- Removable cover for a corner bay at the end of a machine base. It keeps hands and splinters away from what lies behind.
- Datum: the bay's centre line, at the underside of the base frame.
- The bay is 740 mm wide, with another panel beside it in the same plane, which stops 0.5 mm short of the bay. That panel's edges lie at heights 85 and 500 where they meet, and the two should line up.
- Four M6 threads in the frame: 230 mm left and right, at heights 102 and 370. The frame is welded, so they may be 1 mm out.
- Free space in front. Only at the corner, a welded beam of the frame runs forward past the panel, right along the bay's edge, from height 454 up.
- Load: knocks from shoes and trolleys. One person takes it off.
- 180 a year.

This is a plain sheet panel, so the work is in keeping it flat, light and easy to hang. I use 1.5 mm DC01, laser-cut and folded. It weighs about 3.75 kg, fine for one person.

The neighbour gives the height, 85 to 500. The width is 737 mm, which leaves 2 mm at the joint, so that panels don't rub when one comes off. At the corner it leaves 1.5 mm beside the beam. A welded frame can be 1 mm out, so a 739 mm panel, with only 0.5 mm there, could jam.

The upper edge is free for 130 mm above the top screws and would flap. A 20 mm fold stiffens it. It turns outward, where there is space, and leaves the back flat against the frame.

The four holes are 8 mm for M6 screws, which takes up the 1 mm of error in the welded frame under a button head. There are no other cut-outs.

The part in build123d (millimetres):

```python
"""End skirt."""

from build123d import *

X, Y, Z = Vector(1, 0, 0), Vector(0, 1, 0), Vector(0, 0, 1)
SIDES = (-1, 1)
CUT = Mode.SUBTRACT
FELT_Z = 900
FELT_T = 4
BOARD_T = 22
BOARD_Z = FELT_Z - FELT_T - BOARD_T
EDGE_TUBE = (50, 100, 3)
TOP_Z = BOARD_Z - EDGE_TUBE[1]
SIDE_Z = TOP_Z - 75
BASE_Z = 170
OUTER_Y = 1650
SKIRT_Y = OUTER_Y + 40
SIDE_Y = OUTER_Y + 90
TIE_Z = 540
SKIRT_T, SKIRT_HEM, SKIRT_SCREW_Z, END_SKIRT_TOP, TONGUE_RUN = 1.5, 255, 272, 670, 200
MID_END_SKIRT = 1900
SKIRT_INSET = 140
END_SKIRT = SKIRT_Y - MID_END_SKIRT // 2


def rounds(points, way, d, length, mode=Mode.ADD):
    with Locations(*[Plane(p, z_dir=way) for p in points]):
        Cylinder(d / 2, length, align=(Align.CENTER, Align.CENTER, Align.MIN), mode=mode)


def across(way, at=0):
    """The sketch plane square to an axis: (y, z) for X, (x, z) for Y, (x, y) for Z."""
    return Plane.YZ.offset(at) if way == X else Plane.XZ.offset(-at) if way == Y else Plane.XY.offset(at)


def outline(plane, corners):
    """A sketch through corners (u, v) or (u, v, radius)."""
    with BuildSketch(plane) as sketch:
        Polygon(*[c[:2] for c in corners], align=None)
        for u, v, radius in (c for c in corners if len(c) == 3):
            fillet(sketch.vertices().sort_by_distance((u, v, 0))[0], radius)
    return sketch.sketch


def prism(way, corners, start, end, mode=Mode.ADD):
    extrude(outline(across(way, start), corners), end - start, dir=way, mode=mode)


def beside(path, t):
    """The line that runs t to the left of a path."""
    normals = [Z.cross(Vector(b) - Vector(a)).normalized() for a, b in zip(path, path[1:])]
    mitres = [(a + b) / (1 + a.dot(b)) for a, b in zip([normals[0], *normals], [*normals, normals[-1]])]
    return [(p[0] + t * m.X, p[1] + t * m.Y) for p, m in zip(path, mitres)]


def folded(path, t, radius):
    """The section of a sheet that lies to the left of a path, bent at each corner with that inside radius."""
    far = beside(path, t)
    lefts = [(Vector(b) - Vector(a)).cross(Vector(c) - Vector(b)).Z > 0 for a, b, c in zip(path, path[1:], path[2:])]
    near_bends = [(*p, radius + t * left) for p, left in zip(path[1:], lefts)]
    far_bends = [(*p, radius + t * (not left)) for p, left in zip(far[1:], lefts)]
    return [path[0], *near_bends, path[-1], far[-1], *far_bends[::-1], far[0]]


length = END_SKIRT
at_end = True
tongue = False
window = None

half, hem = length / 2 - 1.5, SKIRT_HEM - BASE_Z  # the welded beam at the corner may be 1 out
top, flange = (END_SKIRT_TOP - BASE_Z, 20) if at_end else (SIDE_Z - 75 - BASE_Z, 65)
columns = [s * (length / 2 - SKIRT_INSET) for s in SIDES]
holes = [(x, z) for x in columns for z in ([SKIRT_SCREW_Z, TIE_Z] if at_end else [SKIRT_SCREW_Z])]
with BuildPart() as p:
    prism(X, folded([(0, 2 if tongue else hem), (0, top), (-flange, top)], SKIRT_T, 2), -half, half)
    if tongue:
        for s in SIDES:
            prism(Y, [(s * half, hem), (s * half, 2), (s * (half - TONGUE_RUN), 2)], -SKIRT_T, 0, CUT)
    rounds([(x, 0, z - BASE_Z) for x, z in holes], -Y, 8, SKIRT_T, CUT)
    if window:
        prism(Y, window, -SKIRT_T, 0, CUT)
    if not at_end:
        rounds([(x, SKIRT_Y - SIDE_Y, top) for x in columns], -Z, 8, SKIRT_T, CUT)

result = p.part
```
